- This part closes the end of an aluminium battery tube at 300 m (3.0 MPa) and carries a removable cap. It must come out by hand tools on deck.
- Datum: the tube's end face, 87 mm outside.
- Into the tube: a mouth 77.9 mm in diameter to 6.2 mm deep, a short ramp, then a smooth 76.5 mm bore from 8.8 to 27 mm.
- A 2 mm nylon cord, fed in through the tube's wall, lies half in a groove of the mouth 4 mm deep and must lock the part. Gas inside may push with 320 N.
- Cap: 88 mm across, 6 mm thick, with a 63.8 mm pilot 1.5 mm long and six M3 × 12 screws on a 40.5 mm radius. Its joint must be sealed too.
- The sea presses on the cap with 18 kN.
- Weight counts, as the vehicle must float.
- 3,000 a year.

A spigot with radial seals suits the smooth bore, and a lip carries the 18 kN to the tube's end. The faces meet from 78.7 to 86 mm across, between the tube's chamfers. Less the notches and the threads, that is about 870 mm², so they see some 21 MPa.

The spigot is 26 mm long and 76.4 mm across. Two 2.5 mm O-rings sit 11.5 and 17.5 mm in, squeezed by about a quarter; the second backs up the first. Near the lip it steps up to 77.8 mm to fill the mouth, and there a groove takes the other half of the cord. The seals pass the tube's groove without touching it and close only on the ramp.

The lip is 88 mm across and 7 mm thick, with six M3 threads and a groove for a 2 mm face seal inside them. Its bore is 64 mm for the pilot. Below, it widens to 68 mm to save weight, leaving 2.35 mm under the seal grooves.

Two notches under the lip let a screwdriver start it out. I turn it from 6061-T6 tube and anodise it.

The model, in FreeCAD:

```python
"""Battery flange."""

import math
import FreeCAD as App
import Part
from FreeCAD import Vector

UP = Vector(0, 0, 1)
DOWN = Vector(0, 0, -1)
SMALL = dict(land=76.5, rim=88, inside=64, screws=40.5, groove=71, hollow=(68, -26))
LIP = 7
SPIGOT = 26
HOLLOW_END = 2
SEAL_Z = (-11.5, -17.5)
SEAL_GROOVE = (3.4, 1.9)
MOUTH_STEP, MOUTH_RAMP = 0.7, (-6.2, -8.8)  # the greased seals pass the cord's groove untouched, and close on a 15 degree ramp
LOCK_Z = -4
LOCK_GROOVE = 1.1
FACE_GROOVE = (3, 1.55)
PRY_NOTCH = (8, 2.5)
PRY_ANGLES = (90, 270)


def turn(profile):
    """Revolves a profile of (radius, z) corners about z."""
    points = [Vector(r, 0, z) for r, z in profile]
    face = Part.Face(Part.makePolygon(points + points[:1]))
    return face.revolve(Vector(0, 0, 0), UP, 360)


def holes(d, depth, points, facing=UP):
    """Holes that start at the points, in a face that looks toward `facing`."""
    return [Part.makeCylinder(d / 2, depth, p, facing * -1) for p in points]


def polar(radius, angle, z=0):
    return Vector(radius * math.cos(math.radians(angle)), radius * math.sin(math.radians(angle)), z)


def ring_of(radius, count, z=0, start=0):
    return [polar(radius, start + 360 * k / count, z) for k in range(count)]


def flange_profile(size):
    fit, rim, inside = size["land"] / 2 - 0.05, size["rim"] / 2, size["inside"] / 2
    wide, start = size["hollow"][0] / 2, size["hollow"][1]  # for buoyancy
    hollow = [(inside, HOLLOW_END), (wide, HOLLOW_END)] + [(wide, start), (inside, start)] * (start > -SPIGOT)
    mouth = hollow[-1][0]
    corners, step = [(mouth + 0.5, -SPIGOT), (fit - 0.6, -SPIGOT), (fit, -SPIGOT + 1.5)], fit + MOUTH_STEP
    groove = lambda r, z, half, root: [(r, z - half), (root, z - half), (root, z + half), (r, z + half)]
    for z in SEAL_Z[::-1]:
        corners += groove(fit, z, SEAL_GROOVE[0] / 2, size["land"] / 2 - SEAL_GROOVE[1])
    corners += [(fit, MOUTH_RAMP[0] - 1), (step, MOUTH_RAMP[0] + 0.2), *groove(step, LOCK_Z, LOCK_GROOVE, step - LOCK_GROOVE)]
    return corners + [(step, 0), (rim - 0.4, 0), (rim, 0.4), (rim, LIP - 0.4), (rim - 0.4, LIP), (inside + 0.5, LIP), (inside, LIP - 0.5),
        *hollow, (mouth, -SPIGOT + 0.5)]


size = SMALL

ring = turn(flange_profile(size))
r, (width, depth) = size["groove"] / 2, FACE_GROOVE
ring = ring.cut(turn([(r - width / 2, LIP - depth), (r + width / 2, LIP - depth), (r + width / 2, LIP), (r - width / 2, LIP)]))
ring = ring.cut(holes(3, LIP, ring_of(size["screws"], 6, LIP)))
ring = ring.cut(holes(*PRY_NOTCH, [polar(size["rim"] / 2, a) for a in PRY_ANGLES], DOWN))  # a blade twisted here starts the flange out of its tube

result = ring.removeSplitter()
Part.show(result)
```
